Four of these brackets hang a drone's hopper tray on its legs.
- Datum: the point where the leg's axis meets the plane of the tray's upper face; x outward.
- Leg: a thin tube of 20 mm, leaning 13° inward going up. It has a 4 mm cross hole, fore and aft, 7 mm above the tray.
- Tray: flat sheet, 1.5 mm thick, under the bracket's inboard end; 20 mm inboard of the datum the flat ends and the sheet bends down. M4 screws, 8 mm long, come up through it 35 mm inboard, 12 mm to the front and 12 to the rear. Its holes are slots that allow 1 mm fore and aft.
- Load on each in a hard landing: about 160 N down and 220 N outward.
- It must not creep along or turn on the leg, nor crush it.
- It must come off for a leg change.
- Damp fertiliser salt.
- 600 a year.

The bracket has to grip a leaning tube and offer a level foot. It is milled from 6061-T6, 14 mm high, with a 20.1 mm bore tilted by 13°, so the tray needs no bend or wedge there.

A 4 mm pin through bracket and leg takes the load along the leg and fixes the heading. The clamp then only has to remove play, and can be gentle on a thin tube. It is a 2.5 mm slit from the bore through the foot, closed by an M4 screw 19.5 mm inboard. Closing it draws the two tray screws together, which the tray's slots allow.

The ring is 29 mm outside, with about 2.6 mm of wall where the tilted bore comes nearest to its rim. The foot is 34 mm wide for the two screws and stepped down to 6.5 mm, just the length of thread that an 8 mm screw reaches through the sheet. Inside corners have a cutter's 3.5 mm radius.

The part in FreeCAD (millimetres):

```python
"""Hanger. The payload bracket: it carries the tray and is pinned and pinched on a leg; x points outward."""

import math
import FreeCAD as App
import Part
from FreeCAD import Vector

CLEAR = {3: 3.4, 4: 4.5, 5: 5.5}
SLIT = 2.5
CORNER_R = 3.5  # inside corners that a mill leaves
LEG_SPLAY = 13
LEG_SEAT = 20.1
HANGER_D, HANGER_H, HANGER_NECK_W, HANGER_STEP, HANGER_PINCH_X = 29, 14, 16, -26, -19.5
HANGER_FOOT, HANGER_FOOT_T, HANGER_SCREW_X, HANGER_SCREW_Y = (12, 34), 6.5, -35, 12
HANGER_PIN_D = 4


def tan(degrees):
    return math.tan(math.radians(degrees))


def rod(d, start, end):
    """A cylinder between two points."""
    way = Vector(*end) - Vector(*start)
    return Part.makeCylinder(d / 2, way.Length, Vector(*start), way)


def slab(xs, ys, zs):
    """A box between two values on each axis."""
    return Part.makeBox(*(abs(b - a) for a, b in (xs, ys, zs)), Vector(min(xs), min(ys), min(zs)))


def uprights(shape):
    """The edges that run from the bottom of the hanger to its top."""
    return [e for e in shape.Edges if abs(e.CenterOfMass.z - HANGER_H / 2) < 0.01]


HANGER_PIN_X = -HANGER_H / 2 * tan(LEG_SPLAY)


def hanger_body():
    ring = rod(HANGER_D, (HANGER_PIN_X, 0, 0), (HANGER_PIN_X, 0, HANGER_H))
    neck = slab((HANGER_SCREW_X, 0), (-HANGER_NECK_W / 2, HANGER_NECK_W / 2), (0, HANGER_H))
    length, width = HANGER_FOOT
    foot = slab((HANGER_SCREW_X - length / 2, HANGER_SCREW_X + length / 2), (-width / 2, width / 2), (0, HANGER_H))
    foot = foot.makeFillet(3, uprights(foot))
    body = ring.multiFuse([neck, foot]).removeSplitter()
    # the inside corners all lie on the sides of the neck
    inside = [e for e in uprights(body) if abs(abs(e.CenterOfMass.y) - HANGER_NECK_W / 2) < 0.01]
    body = body.makeFillet(CORNER_R, inside)
    for y in (-HANGER_SCREW_Y, HANGER_SCREW_Y):
        body = body.cut(rod(4, (HANGER_SCREW_X, y, -1), (HANGER_SCREW_X, y, HANGER_H + 1)))
    return body


hanger = hanger_body()
hanger = hanger.cut(slab((-60, HANGER_STEP), (-30, 30), (HANGER_FOOT_T, HANGER_H)))
leg = rod(LEG_SEAT, (0, 0, -10), (0, 0, 30))
hanger = hanger.cut(leg.rotated(Vector(0, 0, 0), Vector(0, 1, 0), -LEG_SPLAY))
hanger = hanger.cut(rod(HANGER_PIN_D, (HANGER_PIN_X, -HANGER_D, HANGER_H / 2), (HANGER_PIN_X, HANGER_D, HANGER_H / 2)))
hanger = hanger.cut(slab((-60, 0), (-SLIT / 2, SLIT / 2), (0, HANGER_H)))
for d, end in ((CLEAR[4], 10), (4, -10)):
    hanger = hanger.cut(rod(d, (HANGER_PINCH_X, 0, HANGER_H / 2), (HANGER_PINCH_X, end, HANGER_H / 2)))

result = hanger.removeSplitter()
Part.show(result)
```
